- Needed: a cross wall inside a welded box beam, where a rib or wall meets the beam from outside. It keeps the box square and passes the load to the far web.
- The box is 80 mm wide inside and 188 mm high between deck and floor plate.
- Worst load, from a rib: 41 kN vertically, with a moment of 12 kN m.
- The frame is heated for stress relief. Air must be able to pass along the beam to openings in other compartments.
- No cable or pipe runs lengthwise here.
- 120 a year, ten in each vehicle.

The box fixes the outline at 80 x 188 mm, so thickness and venting are what remain to choose.

I take 10 mm S355. If the whole 41 kN crosses to the far web, the section through the vent carries 41,000 / (10 x 168) = 24 MPa in shear. The plate is welded to the webs alone, so the moment adds a couple of 12 / 0.08 = 150 kN between them: 150,000 / (10 x 168) = 89 MPa more. Where the moment enters, at the near web, it also bends the plate in its own plane: 12,000,000 / (10 x 188² / 6) = 204 MPa at the top and bottom corners. The shear crosses the same section, (41,000 + 150,000) / (10 x 188) = 102 MPa, and together they come to √(204² + 3 x 102²) = 270 MPa at the most. That decides the thickness; S355 yields at 355 MPa.

One 20 mm hole in the centre lets hot air pass. It sits away from the edges, where the welds and the highest forces are.

The plate is laser-cut and needs no further machining. It is symmetrical both ways, so it can't be put in wrongly.

CAD program (build123d, mm):

```python
"""Beam diaphragm. Closes a box beam at a load point; the hole vents it."""

from build123d import *

DECK_H = 250
DECK_T = 20
UNDER = DECK_H - DECK_T
PLATE_T = 10
CLEARANCE = 30
FLOOR_T = 12
FLOOR_Z = CLEARANCE + FLOOR_T
WEB_H = UNDER - FLOOR_Z
INNER_WEB_Y = 180
OUTER_WEB_Y = 270

with BuildPart() as plate:
    with BuildSketch():
        Rectangle(OUTER_WEB_Y - INNER_WEB_Y - PLATE_T, WEB_H)
        Circle(PLATE_T, mode=Mode.SUBTRACT)
    extrude(amount=PLATE_T / 2, both=True)

result = plate.part
```
